The padding of a massage bed on which clients of up to 200 kg lie face down, kneel and sit.

- It lies on a flat board 1,905 long and 640 wide, which narrows at the head to about 290. Edges flush with the board's.
- The flanges of twelve T-nuts, 19 across, stand 1.5 above the board under the padding.
- The board has a breathing hole 132 across, centred 1,724 from the foot end.
- Round that hole lies a loose ring cushion, 262 across and 36 high, which must not stand above the lying surface and must lift out easily.
- Everything visible is covered in 1 mm leather, including the inside of hole and recess. The cover must roll over the top edge without a sharp corner.
- The lying surface may be 135 at most above the board.
- 200 a year.

A kneeling client must not feel the board, so I use most of the height: 124 mm of foam, 125 with the cover. Moulding it in one piece gives the recess, the hole and the rounded edge together, with no glued layers to feel through the leather. The sides are upright and the underside is flat, so the mould can part 2 mm above the underside. The T-nuts' flanges press 1.5 mm into the foam, which gives way to them.

The recess is 268 across. With leather on its wall that leaves 266 for a 262 ring, 2 mm all round. It is 38 deep, so the 36 mm ring lies just below the surface, and 86 mm of foam remain under it. The hole is 132, in line with the board's.

Along the outer edge the top rolls off over the last 17 mm, on a 29 mm radius. The lying surface keeps nearly its full width. By itself that roll would fall 5.5 mm, stop at a slope of 36 degrees and meet the upright side in a bare corner, which would turn the cover by another 54 degrees at once. That corner is therefore rounded to a radius of 10, which takes only 1.6 mm off it: the cover rolls on without a sharp corner, and runs into the upright side 11 mm below the top.

CAD program (CadQuery, mm):

```python
"""Mattress foam. x runs across the bed, y toward the head, z up from the floor: the board's top lies at z = 510, its foot end at y = -794."""

import cadquery as cq

DECK_Z = 492
TABLE_Z = 635
LEATHER = 1
BOARD_T = 18
MATTRESS_PLAN = ((321, -795, 135), (321, 625, 120), (192, 765, 60), (145, 1112, 95))  # x, y and corner radius
MATTRESS_EDGE, EDGE_CUT, SEAM_DROP = 30, 12, 7  # the top rolls off on a radius whose last 12 the border cuts short
CORNER_R = 11  # rounds the corner which that cut leaves: over the leather, so 10 on the foam
FACE = dict(y=930, recess=266, deep=38, hole=130, edge=4)

z0, top = DECK_Z + BOARD_T, TABLE_Z - LEATHER
seam = TABLE_Z - SEAM_DROP


def both_sides(half):
    return [*half, *[(-p[0], *p[1:]) for p in half[::-1]]]


# The cushion's plan, over the leather
plan = cq.Wire.makePolygon([cq.Vector(x, y, z0) for x, y, r in both_sides(MATTRESS_PLAN)], close=True)
for x, y, r in MATTRESS_PLAN:
    corners = [v for v in plan.Vertices() if abs(abs(v.X) - x) < 0.01 and abs(v.Y - y) < 0.01]
    plan = plan.fillet2D(r, corners)


def inset_plan(by):
    """The outline moved inward."""
    return cq.Workplane("XY").newObject([plan]).toPending().offset2D(-by)


body = (
    inset_plan(LEATHER - EDGE_CUT)
    .extrude(top - z0)
    .faces(">Z")
    .edges()
    .fillet(MATTRESS_EDGE - LEATHER)
    .intersect(inset_plan(LEATHER).extrude(TABLE_Z, both=True))
)
# the corner lies just above the cover's seam
body = body.edges().filter(lambda e: seam < e.Center().z < seam + 2).fillet(CORNER_R - LEATHER)

# The face recess, with its rounded lip and the hole through its floor
r, hole = FACE["recess"] / 2 + LEATHER, FACE["hole"] / 2 + LEATHER
floor, e = TABLE_Z - FACE["deep"] - LEATHER, FACE["edge"] - LEATHER
well = (
    cq.Workplane("XZ", origin=(0, FACE["y"], 0))
    .moveTo(0, z0 - 2)
    .lineTo(hole, z0 - 2)
    .lineTo(hole, floor)
    .lineTo(r, floor)
    .lineTo(r, top - e)
    .tangentArcPoint((r + e, top), relative=False)
    .lineTo(r + e, top + 2)
    .lineTo(0, top + 2)
    .close()
    .revolve(360, (0, 0), (0, 1))
)

result = body.cut(well)
```
